Main beam of a belt-driven linear axis, 890 mm long; 200 a year. Heights are from its underside, widths from its centre plane.
- Two guide rails, 15 wide and 825 long, at ±20, undersides at 27. M4 screws pull into steel strips 9.5 x 5. Blocks start 4.3 above the seats; each loads its rail with up to 1.75 kN in running, and about 6 kN up or down in a stop against a buffer.
- Belt, 60 wide: upper run at 62.3 to 65, return run at 12.3 to 15. The upper run should cover the opening.
- Belt clamps, 78 wide, run at 57.7 to 67.5. A neck 55.8 wide leaves through the top.
- The carriage passes above 74, with skirts 131 apart.
- End housings: M6 at ±55.5, heights 19.65 and 57.65; 5 mm dowels at ±39, height 16.5.
- Rubber buffers, 25 across at height 39.5, fill the last 32 mm of each end and bulge.
- Below: M6 nuts for 8 mm slots, 96 apart. Sides: 6 mm sensor slots, and grooves for toe clamps, 4 deep at heights 4 to 9.
- Dry indoor use.

A constant section with slots, a chamber and a long channel calls for an extrusion: 6063-T6, clear anodised, 128 x 73 mm.

- The opening is 59 wide. The neck has 1.6 mm on each side, and the belt still overlaps each edge by 0.5. The lips' undersides at 68 clear the clamps by 0.5.
- The return run has its own chamber, 2 mm clear of the belt's teeth. The strip slots above it leave 2.5 mm of floor.
- Rail seats are extruded with 0.5 mm of stock and milled with their shoulders, since ball guides need straighter seats than a die gives. The left shoulder locates its rail; the right one stands 0.2 off. Both are 2.5 high, 1.8 below the blocks.
- Over the last 30 mm, where the buffers bulge, the shoulders and the inner part of the seats are milled away.
- Side walls are hollow, 3.5 thick, with slit ports that are tapped M6 at the ends.

The model, in FreeCAD:

```python
"""Profile."""

import math

import FreeCAD as App
import Part
from FreeCAD import Vector

SIDES = (-1, 1)
PITCH = {3: 0.5, 4: 0.7, 5: 0.8, 6: 1.0}
LEAD_IN = 0.4
WIDTH = 128
BELT_TOP = 65
BELT_WEB = 1.5
PULLEY_D = 49.7
AXIS_Z = BELT_TOP - BELT_WEB - PULLEY_D / 2
PROFILE_L = 890
PROFILE_H = 73
PROFILE_R, ROOM_R = 0.4, 1.5
OPENING = 59
LEDGE_X, LEDGE_Z = 34, 70
RECESS_X, RECESS_DEPTH = (41, 56), 1
LIP_Z = 68  # underside of the lips; the belt clamps' wings run beneath them
ROOF_Z = 68.5
WALL = 3.5
CHANNEL_X = 41  # half the guide channel
FLOOR_Z = 21
CHAMBER_X, CHAMBER_Z = (33, 36), (4, 17)  # the belt's return chamber
BASE_SLOT_X = 48
BASE_SLOT = (8.1, 4.5, 16, 12.2)  # slot 8 for T-slot nuts: opening, lip, width, depth
SIDE_SLOT = (6.1, 3, 13, 9.2)  # slot 6 for sensor holders
SLOT_BEVEL = 2.5
SLOT_WALL = 3
CLAMP_GROOVE_Z, CLAMP_GROOVE_DEPTH = (4, 9), 4  # takes toe clamps
PORT_X, PORT_PITCH = 55.5, 38  # screw ports for the housings
PORTS = [(side * PORT_X, AXIS_Z + up * PORT_PITCH / 2) for side in SIDES for up in SIDES]
PORT_BOSS, PORT_SLIT, PORT_THREAD = 11, 2.5, 18
RELIEF_W, RELIEF_L, RELIEF_R = 42, 30, 8.5  # the rail seats are milled away where the buffers bulge
PROFILE_DOWEL_DEPTH = 10
END_DOWELS = [(side * 39, 16.5) for side in SIDES]
DOWEL_D = 5
DOWEL_FIT = 0.02  # under size (P7) in the piece that keeps the pin, over size (F7) in the one that comes off it
DOWEL_SLIP = DOWEL_D + DOWEL_FIT
RAIL_X, RAIL_Z = 20, 27
RAIL_W = 15
RAIL_FLOAT = 0.2  # the left rail lies against its shoulder, all four blocks against the carriage's keel; the right rail is aligned by the carriage
SEAT_STOCK = 0.5
PAD_X, RIB_Z = (9, 28), 29.5  # the rib's milled face is the shoulder: it reaches past the chamfer of the rail's foot and stays under the blocks
STRIP_SLOT = (4.8, 2, 10.2, 7.5)


def rounded_face(points, radius):
    """The face of a polygon with all its corners rounded."""
    corners = []
    for i, point in enumerate(points):
        back = (points[i - 1] - point).normalize()
        ahead = (points[(i + 1) % len(points)] - point).normalize()
        half = back.getAngle(ahead) / 2
        middle = (back + ahead).normalize()
        reach = radius / math.tan(half)
        corners.append((point + back * reach, point + middle * (radius / math.sin(half) - radius), point + ahead * reach))
    edges = []
    for i, (start, middle, end) in enumerate(corners):
        edges.append(Part.Arc(start, middle, end).toShape())
        edges.append(Part.LineSegment(end, corners[(i + 1) % len(corners)][0]).toShape())
    return Part.Face(Part.Wire(edges))


def bar(points, radius):
    """A rounded section, given in x and z, over the length of the profile."""
    face = rounded_face([Vector(x, -PROFILE_L / 2, z) for x, z in points], radius)
    return face.extrude(Vector(0, PROFILE_L, 0))


def both_sides(half):
    """The points of a right half, closed by their mirror image."""
    return half + [(-x, z) for x, z in half[::-1]]


def plain_hole(place, along, d, depth, lead=0.0):
    """The room of a hole with a lead-in, from place inwards."""
    room = Part.makeCylinder(d / 2, depth, place, along)
    if lead:
        room = room.fuse(Part.makeCone(d / 2 + lead, d / 2, lead, place, along))
    return room


def t_slot(opening, lip, width, depth, bevel, mouth=0):
    """The corners of a T-slot which runs in along +y, from the right of its mouth to the left."""
    half = [(opening / 2, mouth), (opening / 2, lip), (width / 2, lip), (width / 2, depth - bevel), (width / 2 - bevel, depth)]
    return both_sides(list(dict.fromkeys(half)))


def side_room():
    """The hollow in the right wall, with its screw ports."""
    edge = WIDTH / 2
    left, right = CHANNEL_X + WALL, edge - WALL
    bottom = BASE_SLOT[3] + SLOT_WALL
    slot_x = edge - SIDE_SLOT[3] - SLOT_WALL
    slot_h = SIDE_SLOT[2] / 2 + SLOT_WALL
    boss_x = PORT_X - PORT_BOSS / 2
    near, far = (PORT_PITCH - PORT_BOSS) / 2, (PORT_PITCH + PORT_BOSS) / 2
    room = bar([(left, bottom), (boss_x, bottom), (boss_x, AXIS_Z - near), (right, AXIS_Z - near),
                (right, AXIS_Z - slot_h), (slot_x, AXIS_Z - slot_h), (slot_x, AXIS_Z + slot_h), (right, AXIS_Z + slot_h),
                (right, AXIS_Z + near), (boss_x, AXIS_Z + near), (boss_x, AXIS_Z + far), (right, AXIS_Z + far),
                (right, ROOF_Z), (left, ROOF_Z)], ROOM_R)
    slit_l = PORT_BOSS / 2 + ROOM_R
    ports = []
    for x, z in PORTS:
        if x > 0:
            ports.append(Part.makeCylinder((6 - PITCH[6]) / 2, PROFILE_L, Vector(x, -PROFILE_L / 2, z), Vector(0, 1, 0)))
            ports.append(Part.makeBox(slit_l, PROFILE_L, PORT_SLIT, Vector(x - slit_l, -PROFILE_L / 2, z - PORT_SLIT / 2)))
    return room.multiFuse(ports).removeSplitter()


def extrusion():
    """The profile as extruded, with stock on the rail seats and their shoulders."""
    edge, seat, shoulder = WIDTH / 2, RAIL_Z + SEAT_STOCK, RAIL_X - RAIL_W / 2 + SEAT_STOCK
    recess_z, groove_x = PROFILE_H - RECESS_DEPTH, edge - CLAMP_GROOVE_DEPTH
    outline = [(BASE_SLOT_X - x, y) for x, y in t_slot(*BASE_SLOT, SLOT_BEVEL)]
    outline += [(edge, 0), (edge, CLAMP_GROOVE_Z[0]), (groove_x, CLAMP_GROOVE_Z[0]), (groove_x, CLAMP_GROOVE_Z[1]), (edge, CLAMP_GROOVE_Z[1])]
    outline += [(edge - y, AXIS_Z - x) for x, y in t_slot(*SIDE_SLOT, SLOT_BEVEL)]
    outline += [(edge, PROFILE_H), (RECESS_X[1], PROFILE_H), (RECESS_X[1], recess_z), (RECESS_X[0], recess_z), (RECESS_X[0], PROFILE_H),
                (LEDGE_X, PROFILE_H), (LEDGE_X, LEDGE_Z), (OPENING / 2, LEDGE_Z), (OPENING / 2, LIP_Z), (CHANNEL_X, LIP_Z), (CHANNEL_X, FLOOR_Z),
                (PAD_X[1], FLOOR_Z), (PAD_X[1], seat)]
    outline += [(RAIL_X + x, RAIL_Z - y) for x, y in t_slot(*STRIP_SLOT, 0, mouth=-SEAT_STOCK)]
    outline += [(shoulder, seat), (shoulder, RIB_Z), (PAD_X[0], RIB_Z), (PAD_X[0], FLOOR_Z)]
    chamber = [(CHAMBER_X[1], CHAMBER_Z[0]), (CHAMBER_X[1], CHAMBER_Z[1] - 2 * WALL), (CHAMBER_X[0], CHAMBER_Z[1] - WALL),
               (CHAMBER_X[0], CHAMBER_Z[1])]
    room = side_room()
    return bar(both_sides(outline), PROFILE_R).cut(
        [bar(both_sides(chamber), PROFILE_R), room, room.mirror(Vector(0, 0, 0), Vector(1, 0, 0))])


def seat_span(side):
    """From the shoulder to the outer edge of a milled rail seat."""
    return side * (RAIL_X - RAIL_W / 2 - RAIL_FLOAT * (side > 0)), side * PAD_X[1]


profile = extrusion()
for shoulder, outer in map(seat_span, SIDES):
    profile = profile.cut(Part.makeBox(abs(outer - shoulder), PROFILE_L, RIB_Z - RAIL_Z,
                                       Vector(min(shoulder, outer), -PROFILE_L / 2, RAIL_Z)))
for end in SIDES:
    y = end * PROFILE_L / 2
    relief = rounded_face([Vector(-RELIEF_W / 2, y - RELIEF_L, FLOOR_Z), Vector(RELIEF_W / 2, y - RELIEF_L, FLOOR_Z),
                           Vector(RELIEF_W / 2, y + RELIEF_L, FLOOR_Z), Vector(-RELIEF_W / 2, y + RELIEF_L, FLOOR_Z)], RELIEF_R)
    profile = profile.cut(relief.extrude(Vector(0, 0, RIB_Z - FLOOR_Z)))
for end in SIDES:
    y, inwards = end * PROFILE_L / 2, Vector(0, -end, 0)
    holes = [plain_hole(Vector(x, y, z), inwards, 6, PORT_THREAD) for x, z in PORTS]
    holes += [plain_hole(Vector(x, y, z), inwards, DOWEL_SLIP, PROFILE_DOWEL_DEPTH, LEAD_IN) for x, z in END_DOWELS]
    profile = profile.cut(holes)

result = profile.removeSplitter()
Part.show(result)
```
